We need a tyre for a small indoor robot car, 66 mm in running diameter because the axle height and speed depend on it. Pupils fit it by hand, without glue.

Measured from the wheel's middle plane, the plastic rim has a seat 49.4 across. Lips 52 across begin at ±11.3, and ribs 51.2 across stand from ±8.4 to ±9.6. The chassis edge is 14.9 inboard of the middle plane, and the gearmotor's mounting plate 14.6, so stay clear of both.

The wheel carries 2.6 N running and up to 20 N when someone presses on the car. The drive can give 0.11 N m at stall. It runs on hard floor and thin carpet, and steers by turning on the spot. Yearly need: 40,000.

Fitting by hand over a 52 mm lip calls for real stretch, so this is natural rubber, pressed and cured in a mould. The beads are moulded 48.2 across. They stretch 8% over the lip and stay 2.5% stretched on the seat, each 1.7 wide between lip and rib. Friction there is all that drives the tyre, so creep at stall has to be tested.

The section is hollow with a 2.2 wall at the crown, which lets it flex under a few newtons. Getting it off the mould's core stretches the beads by about 28%, which rubber allows.

The tread is crowned, falling 1 mm at 9.5 from the middle, so it runs on its centre and scrubs less in turns on the spot. Ring grooves are 0.8 deep and the 32 pitches of sipes 0.6, shallow enough for the rubber to give as four tread segments draw away. At 25.6 wide it leaves 2.1 to the chassis and 1.8 to the mounting plate.

The model, in CadQuery:

```python
"""Tyre."""

import math
import cadquery as cq

SIDES = (-1, 1)  # the tyre's two halves, either side of its middle plane
WHEEL_D = 66
TYRE_W = 25.6
TYRE_WALL = 2.2
CROWN_HALF, CROWN_DROP = 9.5, 1  # half width of the crowned band, and how far it falls
SHOULDER_R = 28.6  # where the shoulder runs into the sidewall
BEAD_W, BEAD_STRETCH = 1.7, 0.6  # the beads are moulded this much under the seat's radius, and grip it
TREAD_PITCHES = 32
RING_GROOVES = (2.2, 5.9)  # from the middle
RING_GROOVE_DEPTH, SIPE_DEPTH, GROOVE_W = 0.8, 0.6, 0.6
SIPES = (  # one pitch of one half of the tread, as (across, round)
    ((13.5, 2.4), (8, 2.4), (6.9, 0.4)),
    ((13.5, 1), (8.9, 1), (7.6, -1.2), (5.9, -0.9)),
    ((13.5, -0.4), (9.9, -0.4), (8.4, -2.8), (5.9, -2.4)),
    ((5.9, 0.2), (4.3, 0.8), (3, 2.8)),
    ((5.9, -3.1), (4.3, -2.5), (3, -0.5)),
    ((2.2, -0.4), (0.3, 0.6)),
)
RIM_D, RIM_W = 52, 25
RIM_SEAT_R, RIM_BORE_R = 24.7, 23.3
RIM_LIP = 1.2
AXIS = (0, 0, 0), (0, 1, 0)  # the wheel's axis, as drawn on XZ


def polar(radius, angle):
    return radius * math.cos(angle), radius * math.sin(angle)


def crowned(r, drop, half, foot_r, foot_half):
    """An open profile from foot to foot: the crown, with a tangent shoulder on either side."""
    crown = cq.Edge.makeThreePointArc(cq.Vector(r - drop, -half), cq.Vector(r, 0), cq.Vector(r - drop, half))
    shoulder = cq.Edge.makeTangentArc(crown.endPoint(), crown.tangentAt(1), cq.Vector(foot_r, foot_half))
    mid = shoulder.positionAt(0.5)
    return (
        cq.Workplane("XZ")
        .moveTo(foot_r, -foot_half)
        .threePointArc((mid.x, -mid.y), (r - drop, -half))
        .threePointArc((r, 0), (r - drop, half))
        .threePointArc((mid.x, mid.y), (foot_r, foot_half))
    )


def tyre_blank(sink=0):
    """The solid tyre out to the running face, or to sink below it."""
    r, half = WHEEL_D / 2 - sink, TYRE_W / 2 - sink
    return (
        crowned(r, CROWN_DROP, CROWN_HALF, SHOULDER_R, half)
        .lineTo(RIM_D / 2, RIM_W / 2 - sink)
        .lineTo(RIM_D / 2, sink - RIM_W / 2)
        .close()
        .revolve(360, *AXIS)
    )


def stroke(points, width):
    """The corners of a band of that width along a broken line."""
    line = [cq.Vector(*p) for p in points]
    normals = [cq.Vector((b - a).y, (a - b).x).normalized() for a, b in zip(line, line[1:])]
    mitres = [(a + b) * (width / 2 / (1 + a.dot(b))) for a, b in zip(normals[:1] + normals, normals + normals[-1:])]
    return [p + m for p, m in zip(line, mitres)] + [p - m for p, m in zip(line, mitres)][::-1]


def tread_pitch():
    """The sipes of one pitch; the two halves are half a pitch out of step."""
    sipes = cq.Workplane()
    for side in SIDES:
        angle = side * math.pi / TREAD_PITCHES / 2
        plane = cq.Plane(
            origin=(*polar(SHOULDER_R + 1, angle), 0),
            xDir=(0, 0, -1),
            normal=(*polar(1, angle), 0),
        )
        for sipe in SIPES:
            corners = stroke([(side * across, along) for across, along in sipe], GROOVE_W)
            sipes = sipes.union(
                cq.Workplane(plane)
                .polyline([(p.x, p.y) for p in corners])
                .close()
                .extrude(WHEEL_D / 2 - SHOULDER_R)
            )
    floor = tyre_blank(SIPE_DEPTH).rotate((0, 0, 0), (0, 0, 1), 180)
    return sipes.cut(floor)


lip, inside, bead = RIM_W / 2 - RIM_LIP, WHEEL_D / 2 - TYRE_WALL, RIM_SEAT_R - BEAD_STRETCH

# beads, behind the rim's lips
beads = (
    cq.Workplane("XZ")
    .polyline([(bead, 0.3 - lip), (RIM_D / 2, -lip), (RIM_D / 2, lip), (bead, lip - 0.3)])
    .close()
    .revolve(360, *AXIS)
)
cavity = (
    crowned(inside, 0.7, CROWN_HALF - 1.2, SHOULDER_R - 1, TYRE_W / 2 - TYRE_WALL - 0.4)
    .lineTo(RIM_SEAT_R, lip - BEAD_W)
    .lineTo(RIM_BORE_R, lip - BEAD_W)
    .lineTo(RIM_BORE_R, BEAD_W - lip)
    .lineTo(RIM_SEAT_R, BEAD_W - lip)
    .close()
    .revolve(360, *AXIS)
)
tyre = tyre_blank().union(beads).cut(cavity)

for across in RING_GROOVES:
    floor = WHEEL_D / 2 - CROWN_DROP * (across / CROWN_HALF) ** 2 - RING_GROOVE_DEPTH
    tyre = tyre.cut(
        cq.Workplane("XZ")
        .pushPoints([(floor + 1, across), (floor + 1, -across)])
        .rect(2, GROOVE_W)
        .revolve(360, *AXIS)
    )

sipes = tread_pitch().val()
tread = cq.Workplane().polarArray(0, 0, 360, TREAD_PITCHES).eachpoint(lambda loc: sipes.moved(loc))

result = tyre.cut(tread)
```
